The removable back cover of a clear figure's torso is held at its top by one M2 screw, 8 mm long, and needs something to screw into. From the top outer face of the torso, the screw's axis is 7 mm down, midway between two side walls that stand 22 mm apart and can be recessed 1.5 mm each. A 2 mm roof sheet lies above. Walls and roof are clear acrylic; the roof is cemented to the right wall, while the left wall is only screwed on, to close the torso. The screw uses up 4 mm of its length before it reaches the cover's inner face, where this part begins, and wires pass 6 mm in front of that face. The cover comes off only for service. The part is seen through the walls, and five a year are made.

Four millimetres of screw are left, so the block is 4 mm thick: all of that length is in thread, ten turns at 0.4 mm pitch, and the tip ends flush, clear of the wires.

It is 25 mm wide, so both ends stand 1.5 mm deep in the side walls. Their recesses locate it. At 9 mm high it reaches the roof sheet, and is cemented to that and to the right wall. Its left end stays dry, so that the left wall can come off. The hole lies 4 mm from the lower edge and 5 mm from the upper.

Clear acrylic disappears behind the walls and takes the same cement. The block is laser-cut from sheet, then drilled and tapped. Thread in acrylic is weak, which is acceptable for a light cover that seldom comes off, if the screw is tightened gently.

CAD program (build123d, mm):

```python
"""Cover block. x = 0 is its lower edge and x points up; the face at z = 4 lies against the cover.
TORSO_TOP and DOME_Z, the screw's axis, are heights above the table."""

from build123d import *

WALL = 2
BLOCK = 4
INSIDE = 22
REBATE = 1.5
STRIP_W = INSIDE + 2 * REBATE
TORSO_TOP = 185
BLOCK_H = 9  # cover block
DOME_Z = 178
M2 = 2
FROM_END = (Align.MIN, Align.CENTER)


def strip(length, width=STRIP_W, thickness=WALL):
    """A plain piece of sheet, from x = 0 on."""
    with BuildPart() as plain:
        with BuildSketch():
            Rectangle(length, width, align=FROM_END)
        extrude(amount=thickness)
    return plain.part


# Tapped M2 for the cover screw
with BuildPart() as block:
    add(strip(BLOCK_H, thickness=BLOCK))
    with Locations((DOME_Z - (TORSO_TOP - WALL - BLOCK_H), 0, BLOCK)):
        Hole(M2 / 2)

result = block.part
```
